This gear swings one leg of a laboratory walking robot about its hip.

Distances along the axis are from the face of the plate behind the gear.
- Pinion: acetal, 13 teeth, module 1.25, 25°, shifted by +0.2, at 24 mm centres. Its teeth run from 1 to 19 mm.
- Metal hub: flange 23.6 mm across, up to 3 mm; then a knurled barrel 15 mm across, up to 16.8 mm.
- The hub sits on an 8 mm shaft. A circlip on the shaft, at 19 mm, must keep gear and hub in place.
- Torque: 3.3 N m steadily, 6 for moments, both ways, over ±20°.
- No lubrication.
- Yearly need: six.

Pinion and centres leave one tooth count: (13 + 25) x 1.25 / 2 is 23.75 mm, and the pinion's shift adds the missing 0.25. So the gear has 25 teeth and is about 34 mm across.

Acetal runs dry, and a turned blank with hobbed teeth suits six pieces. The full 18 mm of width is needed. 3.3 N m puts 211 N on the teeth, which bear about 211 / (18 x 1.25 x 0.4) = 23 MPa, and 43 at the peak. A swing of 40° uses only four or five teeth, so these take all the wear. The pinion is acetal too, and dry acetal wears faster on itself than on steel, so the play between the two must be checked as the robot is used.

The back has a recess, 24 mm across and 2 deep, for the hub's flange. The bore behind it is 0.07 mm under the barrel's 15 mm, so that the knurl bites. It stops 2 mm short of the front. The wall left there, with an 8.2 mm hole for the shaft, stands between hub and circlip, so the one circlip keeps both gear and hub in place.

The part in CadQuery (millimetres):

```python
"""Hip gear. z = 0 is its back, 1 mm from the plate's face, and Z points away from the plate."""

from math import acos, cos, pi, radians, sin, tan
import cadquery as cq

LEAD_IN = 0.3
BACKLASH = 0.08
HIP_GEAR_W = 18
HIP_MODULE = 1.25
HIP_PRESSURE_ANGLE = 25
HIP_TEETH = 25
KNURL_GRIP = 0.07
HIP_RECESS_D = 24
HIP_RECESS_DEPTH = 2
HIP_GEAR_WALL = 2
GEAR_HOLE_PLAY = 0.2
HIP_HUB_D = 15
HIP_SHAFT_D = 8


def toothed(teeth, module, angle):
    """The outline of a spur gear, with a tooth on +X."""
    pitch_r, thickness = module * teeth / 2, module * pi / 2 - BACKLASH
    base_r, tip_r, root_r = pitch_r * cos(radians(angle)), pitch_r + module, pitch_r - 1.25 * module
    involute = lambda r: tan(acos(base_r / r)) - acos(base_r / r)
    half = lambda r: thickness / (2 * pitch_r) + involute(pitch_r) - involute(max(r, base_r))
    polar = lambda r, turn: (r * cos(turn), r * sin(turn))
    step = 2 * pi / teeth
    outline = cq.Workplane("XY").moveTo(*polar(root_r, -half(root_r)))
    for k in range(teeth):
        rising, falling = ([polar(r, k * step + way * half(r)) for r in (root_r, pitch_r, tip_r)] for way in (-1, 1))
        outline = (
            outline.threePointArc(rising[1], rising[2])
            .lineTo(*falling[2])
            .threePointArc(falling[1], falling[0])
            .lineTo(*polar(root_r, (k + 1) * step - half(root_r)))
        )
    return outline.close()


def seat(diameter, depth, grip):
    """A seat for a bearing or a hub below z = 0, with its lead-in."""
    r = (diameter - grip) / 2
    return (
        cq.Workplane("XZ")
        .polyline([(0, 0), (r + LEAD_IN, 0), (r, -LEAD_IN), (r, -depth), (0, -depth)])
        .close()
        .revolve(360, (0, 0), (0, 1))
    )


recess = cq.Workplane("XY").circle(HIP_RECESS_D / 2).extrude(HIP_RECESS_DEPTH)
bore = (
    seat(HIP_HUB_D, HIP_GEAR_W - HIP_RECESS_DEPTH - HIP_GEAR_WALL, KNURL_GRIP)
    .rotate((0, 0, 0), (1, 0, 0), 180)
    .translate((0, 0, HIP_RECESS_DEPTH))
)

result = (
    toothed(HIP_TEETH, HIP_MODULE, HIP_PRESSURE_ANGLE)
    .extrude(HIP_GEAR_W)
    .faces(">Z")
    .workplane()
    .hole(HIP_SHAFT_D + GEAR_HOLE_PLAY)
    .cut(recess)
    .cut(bore)
)
```
